This is the main body of a hydraulic steady rest on a CNC lathe; it carries two swinging arms and a slide, and a separate 34 mm cover plate closes its far side, 60 mm away. Measured from the point midway between the pivots, with x toward the work, 35 mm pivot pins stand 125 mm above and below and each loads this part with up to 38 kN; the arms' 42 mm thick tails and their rollers sweep to 161 mm from the pivots and 210 mm from the slide's axis, and the slide, 72 mm high with wings that reach 138 mm above and below its axis, backs to x = -260.5. Two rails, screwed and dowelled to this part, guide the slide above and below; one takes up to 20 kN. A port block on the rear pulls backward on this part with 24 kN, four M20 bolts pass through at x = -18 and -210, 182.5 mm above and below, seven M8 x 1 oil valves 16 mm tall need room inside, and 200 are needed a year in coolant and chips.

The brief asks for two stiff pivots, a slideway and a closed room between them. I make the plate and the surrounding wall one tray, so the rear pull runs straight into the plate.

Milled from solid it would begin as a 107 kg block of 321 x 452 x 94 mm. At 200 a year I forge it in O1, soft-anneal it and mill it. It is not hardened, for its dowel holes are reamed together with those of cover and rails; floor, joint face and pivot bores are ground.

The plate is 34 mm thick. Behind the pin head's 4 mm recess about 29.5 mm of bore remains, so 38 kN gives 37 MPa. The wall stands at 212 mm, 2 mm outside the sweep, and is 14 mm thick at the top and rear.

Pockets lighten the plate: 22 mm deep in general, and 14 mm under the valves, where the 20 mm left takes their threads and the oil gallery. The valves then stand 2 mm into the gap, 7 mm clear of the plane of the tails.

CAD program (CadQuery, mm):

```python
"""Housing."""

import cadquery as cq
from math import atan2, cos, degrees, radians, sin, tan

TAP_DRILL = {3: 2.5, 4: 3.3, 5: 4.2, 6: 5, 8: 6.8, 10: 8.5}
CLEAR = {3: 3.4, 4: 4.5, 6: 6.6, 8: 9}
POCKET_R = 10.5  # corners of deep pockets
LEAD_IN = 0.5
EDGE_BREAK = 0.6
DEBURR = 0.3
SERVICE_D, SERVICE_CORE, SERVICE_THREAD = 10, 9, 9  # the M10 x 1 ports for lubricant, coolant and air
PIVOT_Y = 125


def polar(radius, angle, about=(0, 0)):
    return (about[0] + radius * cos(radians(angle)), about[1] + radius * sin(radians(angle)))


BODY_HALF, GAP_HALF = 64, 30  # half the thickness over all, and half the room for arms and slide
PLATE_T = BODY_HALF - GAP_HALF
FRONT_X, REAR_X, TOP_Y = 3, -276, 226
NOTCH_Y, SEAT_X, SEAT_Y = 64, -20, 44.5  # the 45 degree notch and the seat of the slide's wiper
BODY_CORNERS = [(FRONT_X, NOTCH_Y), (FRONT_X, 191.5), (-53, TOP_Y), (-188, TOP_Y), (REAR_X, 136)]
EAR_R = 45
EAR_FILLET = 4.2  # the cutter rounds the roots of the ears
EAR_DEBURR_ARC = 150  # the inner edge of the housing's ears is broken up to where the wipers lie
WIPER_SEAT = 0.5  # depth of the outer hub wipers' seats
HUB_ROOM_R = EAR_R + 1
BOLT_D, BOLT_BOSS_R = 22, 17  # clearance for M20, ISO 273 medium
BOLTS = [(-18, 182.5), (-210, 182.5)]
COVER_SCREWS = [(-54, 214), (-194, 200.5), (-263, 54.5)]
RAIL_SCREW = (-19.5, 54.5)
SCREW_SINK_D, SCREW_SINK = 15, 10  # counterbores for ISO 4762 M8
SCREW_BOSS_R = 8.5
RAIL_THREAD = 12
FRAME_THREAD = 8
STRIP_THREAD = 6.5
DOWELS = [(-71, 214), (-176, -219.5)]
DOWEL_D = 8
DOWEL_WAY_D, DOWEL_WAY_DEEP = 9, 75  # drill, reamer and drift reach each dowel's hole through the housing
BLANKED_HOLES = [(-41, 189), (-246.5, 153)]  # M6, closed by set screws
BLANKED_THREAD = 9
EYE_X, EYE_THREAD = -84, 19  # M10 for the 17 mm shank of DIN 580 eye bolts, in the top and bottom edges of both plates
CAVITY_X = -262
CAVITY_CORNERS = [(CAVITY_X, 143), (-240.5, 164.5), (-197, 164.5), (-169, 212), (-88, 212), (-24, 177)]
RELIEF_DEEP, TERRACE_DEEP, RELIEF_X = 22, 14, -246  # pockets that lighten both plates
RELIEF_CORNERS = [(RELIEF_X, 138), (-226, 158), (-192, 158), (-165, 205), (-108, 205), (-40, 170)]
GUIDEWAY_X, GUIDEWAY_Y = -212, 62  # the two ground tongues that carry slide and rails
LOOP_ROOM_Y, LOOP_ROOM_XS = 30.5, (-25, -50)  # between them the centre roller's oil tube rolls; front ends of that room and of its deep part
HOUSING_RELIEF = [(-40, 104), (-9.5, 82.6), (-24, GUIDEWAY_Y)]  # round the pivot
TERRACE_X, TERRACE_Y = -140, -100  # the metering valves' terrace lies behind the one and, behind the guideway, below the other
PIVOT_D = 35
PIVOT_HEAD_D = 37
PIVOT_HEAD_T = 4
PIVOT_LOCK_ANGLE, PIVOT_LOCK_Z = 55, 46  # the set screw in the ear; its drilling goes on to the oil tube
PIVOT_LOCK_THREAD, PIVOT_FEED_R = 30.5, 40
RAIL_HOLE_Y, RAIL_SCREW_XS, RAIL_DOWEL_XS = 49, (-196, -158, -70), (-172, -46)
RAIL_DOWEL_D = 12
RAIL_DOWEL_DEEP = 12.3
RAIL_DOWEL_SEAT_D = RAIL_DOWEL_D - 0.025  # a stepped reamer leaves the rail's hole H7 and the housing's R7, in which the dowel stays fast
BLOCK_SPIGOT_D = 44
BLOCK_SCREWS, BLOCK_THREAD = (40, 31.5), 17
INLET_Y, GALLERY_Z = -173, 54.5
GALLERY_DEEP = 120
VALVE_STEPS = [(7, 10), (8, 7)]  # core and thread of the M8 x 1 ports
(_X0, _Y0), (_X1, _Y1) = BODY_CORNERS[-1], BODY_CORNERS[-2]
INLET = (_X0 + (_X1 - _X0) * (-INLET_Y - _Y0) / (_Y1 - _Y0), INLET_Y)
GALLERY_ANGLE = degrees(atan2(_X1 - _X0, _Y1 - _Y0))
VALVES = [polar(32 + 14 * k, GALLERY_ANGLE, INLET) for k in range(7)]
CLIP_X, CLIP_YS, CLIP_THREAD = -222, (-35, 35), 6.6  # two clips keep the upper half's tubes on the pocket's floor, clear of the slide
LOOP_CLIP_X, LOOP_Y = -92, -18  # a third holds the fixed end of the centre roller's loop
CLIP_TUBES = (8.5, 12.6, 16.7)
DRAIN_X, AIR_Y = -128, 85  # spent oil leaves through the bottom wall; for sealing air, the plug of the port in the rear wall goes into that drain
FRAME_SCREW_Z = 48.5
FRAME_SCREW_YS = (-36, 0, 36)
STRIP_Y = 51.5
STRIP_SCREW_ZS = (-22, 0, 22)
IN, OUTWARD, FORWARD, REARWARD = (0, 0, -1), (0, 0, 1), (1, 0, 0), (-1, 0, 0)


def pair(points):
    """Each point and its mirror image below the slide's axis."""
    return [(x, side * y) for x, y in points for side in (1, -1)]


def mirrored(points):
    return [(x, -y) for x, y in reversed(points)]


def heading(angle):
    return (*polar(1, angle), 0)


def cut_cones(body, at, way, r0, r1, height, offset=0.0):
    """Cones at one place, or at a pattern if at is a list; they start so far below the mouth."""
    way = cq.Vector(*way)
    points = at if isinstance(at, list) else [at]
    return body.cut(cq.Compound.makeCompound(
        [cq.Solid.makeCone(r0, r1, height, cq.Vector(*p) + way * offset, way) for p in points]))


def deburr(body, at, way, d, size=DEBURR):
    """Breaks the edge at the mouth of a hole."""
    return cut_cones(body, at, way, d / 2 + size, d / 2, size)


def hole(body, at, way, d, depth, lead_in=0.0):
    points = at if isinstance(at, list) else [at]
    body = body.cut(cq.Compound.makeCompound(
        [cq.Solid.makeCylinder(d / 2, depth, cq.Vector(*p), cq.Vector(*way)) for p in points]))
    return deburr(body, at, way, d, lead_in) if lead_in else body


def drill_point(body, at, way, d, depth, angle=118):
    """A blind hole with the cone that its drill leaves."""
    body = hole(body, at, way, d, depth)
    return cut_cones(body, at, way, d / 2, 0, d / 2 / tan(radians(angle / 2)), depth)


def level(points, z):
    return [(x, y, z) for x, y in points]


def drilled_depth(d, thread):
    """A tap needs two pitches of hole below its thread."""
    return thread + 2 * (d - TAP_DRILL[d])


def tapped(body, at, way, d, thread, drilled=None):
    body = hole(body, at, way, TAP_DRILL[d], drilled or drilled_depth(d, thread))
    return hole(body, at, way, d, thread)


def service_port(body, at, way, drilled, thread=SERVICE_THREAD):
    body = drill_point(body, at, way, SERVICE_CORE, drilled)
    return hole(body, at, way, SERVICE_D, thread)


def corners_at(points):
    """Selects the corner nearest to each point."""
    nearest = [cq.selectors.NearestToPointSelector((*p, 0)) for p in points]
    return sum(nearest[1:], nearest[0])


def polygon(points):
    area = sum(a[0] * b[1] - a[1] * b[0] for a, b in zip(points, [*points[1:], points[0]]))
    points = points if area > 0 else points[::-1]
    return cq.Sketch().polygon([*points, points[0]])


def rounded(points, radius=POCKET_R):
    return polygon(points).vertices().fillet(radius)


def slab(sketch, z0, z1):
    return cq.Workplane("XY", origin=(0, 0, z0)).placeSketch(sketch).extrude(z1 - z0)


def body_corners():
    notch = (SEAT_X + 0.3, NOTCH_Y - FRONT_X + SEAT_X + 0.3)
    return [notch, *BODY_CORNERS, *mirrored([notch, *BODY_CORNERS])]


def plate_outline():
    roots = pair([(FRONT_X, PIVOT_Y + EAR_R), (FRONT_X, PIVOT_Y - EAR_R)])
    return (
        polygon(body_corners())
        .push(pair([(0, PIVOT_Y)])).circle(EAR_R)
        .reset().clean()
        .vertices(corners_at(roots)).fillet(EAR_FILLET)
    )


def cavity_outline():
    """The room for slide and arms, open to the front."""
    half = [*CAVITY_CORNERS, (0, PIVOT_Y), (60, PIVOT_Y)]
    boss_x, boss_y = COVER_SCREWS[-1]
    roots = [(CAVITY_X, boss_y + SCREW_BOSS_R), (CAVITY_X, boss_y - SCREW_BOSS_R), (BOLTS[0][0] - BOLT_BOSS_R, BOLTS[0][1])]
    return (
        polygon([*half, *mirrored(half)])
        .push(pair(BOLTS[:1])).circle(BOLT_BOSS_R, mode="s")
        .push(pair([(boss_x, boss_y)])).circle(SCREW_BOSS_R, mode="s")
        .push(pair([(0, PIVOT_Y)])).circle(HUB_ROOM_R)
        .reset().clean()
        .vertices(corners_at(pair(CAVITY_CORNERS[:-1] + roots))).fillet(POCKET_R)
    )


def housing_reliefs():
    """The whole pocket, and its two deep parts, which leave a terrace for the metering valves."""
    def tongue(front):
        return [(GUIDEWAY_X, GUIDEWAY_Y), (GUIDEWAY_X, LOOP_ROOM_Y), (front, LOOP_ROOM_Y)]
    half, (whole, deep) = RELIEF_CORNERS + HOUSING_RELIEF, map(tongue, LOOP_ROOM_XS)
    rear = [*half, *deep, *mirrored(deep[1:]), (GUIDEWAY_X, TERRACE_Y), (RELIEF_X, TERRACE_Y)]
    front = mirrored([(TERRACE_X, half[4][1]), *half[4:], (TERRACE_X, GUIDEWAY_Y)])
    return rounded(half + whole + mirrored(half + whole)), rounded(rear), rounded(front)


def rail_holes(xs):
    return [(x, RAIL_HOLE_Y) for x in xs]


PIVOT_POINTS = pair([(0, PIVOT_Y)])
TERRACE_Z, RELIEF_Z = GAP_HALF + TERRACE_DEEP, GAP_HALF + RELIEF_DEEP
CLIP_POINTS = [*((CLIP_X, y, RELIEF_Z) for y in CLIP_YS), (LOOP_CLIP_X, LOOP_Y + CLIP_TUBES[0], RELIEF_Z)]
HOUSING_PORTS = [((*INLET, GALLERY_Z), heading(GALLERY_ANGLE), GALLERY_DEEP), ((DRAIN_X, -TOP_Y, 0), (0, 1, 0), TOP_Y - CAVITY_CORNERS[3][1] + 3),
                 ((REAR_X, AIR_Y, 0), FORWARD, CAVITY_X - REAR_X + 3)]
FRAME_THREADS = [(SEAT_X, y, FRAME_SCREW_Z) for y in FRAME_SCREW_YS]
BLOCK_THREADS = [(REAR_X, s * BLOCK_SCREWS[1], BLOCK_SCREWS[0]) for s in (1, -1)]
EYE_THREADS = [((EYE_X, s * TOP_Y, GAP_HALF + PLATE_T / 2), (0, -s, 0)) for s in (1, -1)]
OUTER_STRIP_THREADS = [(FRONT_X - WIPER_SEAT, y, z) for y in (PIVOT_Y + STRIP_Y, -PIVOT_Y - STRIP_Y) for z in STRIP_SCREW_ZS]


def pivot_lock(side):
    """Mouth and direction of the drilling through a near ear."""
    x, y = polar(EAR_R, PIVOT_LOCK_ANGLE, (0, PIVOT_Y))
    return (x, side * y, PIVOT_LOCK_Z), heading(180 + side * PIVOT_LOCK_ANGLE)


def spigot(d, length):
    """Across the cylinder's axis: round, and square toward the cover."""
    return (
        cq.Workplane(cq.Plane((REAR_X, 0, 0), IN, FORWARD))
        .moveTo(length, d / 2)
        .lineTo(0, d / 2)
        .threePointArc((-d / 2, 0), (0, -d / 2))
        .lineTo(length, -d / 2)
        .close()
        .extrude(CAVITY_X - REAR_X)
    )


# the plate with its ears
housing = slab(plate_outline(), GAP_HALF, BODY_HALF).faces(">Z").edges().chamfer(EDGE_BREAK)
for x, y in PIVOT_POINTS:
    ear_edge = (
        cq.Workplane(cq.Plane((x, y, GAP_HALF), heading(-EAR_DEBURR_ARC / 2), heading(-EAR_DEBURR_ARC / 2 - 90)))
        .polyline([(EAR_R - 2 * DEBURR, -DEBURR), (EAR_R + DEBURR, -DEBURR), (EAR_R + DEBURR, 2 * DEBURR)])
        .close()
        .revolve(EAR_DEBURR_ARC, (0, 0), (0, 1))
    )
    housing = housing.cut(ear_edge)

# the wall round the cavity
wall = (
    slab(polygon(body_corners()), -GAP_HALF, GAP_HALF)
    .cut(cq.Workplane("XY", origin=(FRONT_X - WIPER_SEAT, 0, 0)).box(10, 2 * TOP_Y, 2 * GAP_HALF, centered=(False, True, True)))
    .cut(slab(cavity_outline(), -GAP_HALF, GAP_HALF))
    .faces("<Z").edges().chamfer(DEBURR)
)
housing = housing.union(wall)

shallow, deep_rear, deep_front = housing_reliefs()
housing = (
    housing
    .cut(slab(shallow, GAP_HALF, TERRACE_Z))
    .cut(slab(deep_rear, GAP_HALF, RELIEF_Z))
    .cut(slab(deep_front, GAP_HALF, RELIEF_Z))
)

# the wiper's seat, the bolt holes, and the threads for wiper, port block and eye bolts
housing = housing.cut(
    cq.Workplane("XY", origin=(SEAT_X, 0, 0)).box(-SEAT_X, 2 * SEAT_Y, 2 * BODY_HALF, centered=(False, True, True))
)
housing = hole(housing, level(pair(BOLTS), BODY_HALF), IN, BOLT_D, 2 * BODY_HALF, DEBURR)
housing = tapped(housing, FRAME_THREADS, REARWARD, 4, FRAME_THREAD)
housing = tapped(housing, BLOCK_THREADS, FORWARD, 8, BLOCK_THREAD)
for place in EYE_THREADS:
    housing = tapped(housing, *place, 10, EYE_THREAD)
    housing = deburr(housing, *place, 10)

screws = level(pair([*COVER_SCREWS, RAIL_SCREW]), BODY_HALF)
housing = hole(housing, screws, IN, CLEAR[8], 2 * BODY_HALF)
housing = hole(housing, screws, IN, SCREW_SINK_D, SCREW_SINK, DEBURR)
housing = hole(housing, level(DOWELS, -GAP_HALF), OUTWARD, DOWEL_D, GAP_HALF + BODY_HALF, LEAD_IN)
housing = drill_point(housing, level(DOWELS, BODY_HALF), IN, DOWEL_WAY_D, DOWEL_WAY_DEEP, 140)
housing = deburr(housing, level(DOWELS, BODY_HALF), IN, DOWEL_WAY_D)
housing = tapped(housing, level(pair(BLANKED_HOLES), BODY_HALF), IN, 6, BLANKED_THREAD)
housing = deburr(housing, level(pair(BLANKED_HOLES), BODY_HALF), IN, 6)
housing = tapped(housing, level(pair(rail_holes(RAIL_SCREW_XS)), GAP_HALF), OUTWARD, 6, RAIL_THREAD)
housing = hole(housing, level(pair(rail_holes(RAIL_DOWEL_XS)), GAP_HALF), OUTWARD, RAIL_DOWEL_SEAT_D, RAIL_DOWEL_DEEP, LEAD_IN)
housing = hole(housing, level(PIVOT_POINTS, GAP_HALF), OUTWARD, PIVOT_D, PLATE_T, LEAD_IN)
housing = hole(housing, level(PIVOT_POINTS, BODY_HALF), IN, PIVOT_HEAD_D + 0.2, PIVOT_HEAD_T, DEBURR)
for side in (1, -1):
    housing = tapped(housing, *pivot_lock(side), 8, PIVOT_LOCK_THREAD, EAR_R + PIVOT_FEED_R + 1)
housing = tapped(housing, OUTER_STRIP_THREADS, REARWARD, 3, STRIP_THREAD)
housing = housing.cut(spigot(BLOCK_SPIGOT_D, GAP_HALF))
for port in HOUSING_PORTS:
    housing = service_port(housing, *port)
    housing = deburr(housing, *port[:2], SERVICE_D)
housing = drill_point(housing, level(VALVES, TERRACE_Z), OUTWARD, *VALVE_STEPS[0], 140)
housing = hole(housing, level(VALVES, TERRACE_Z), OUTWARD, *VALVE_STEPS[1])
housing = tapped(housing, CLIP_POINTS, OUTWARD, 4, CLIP_THREAD)

result = housing
```
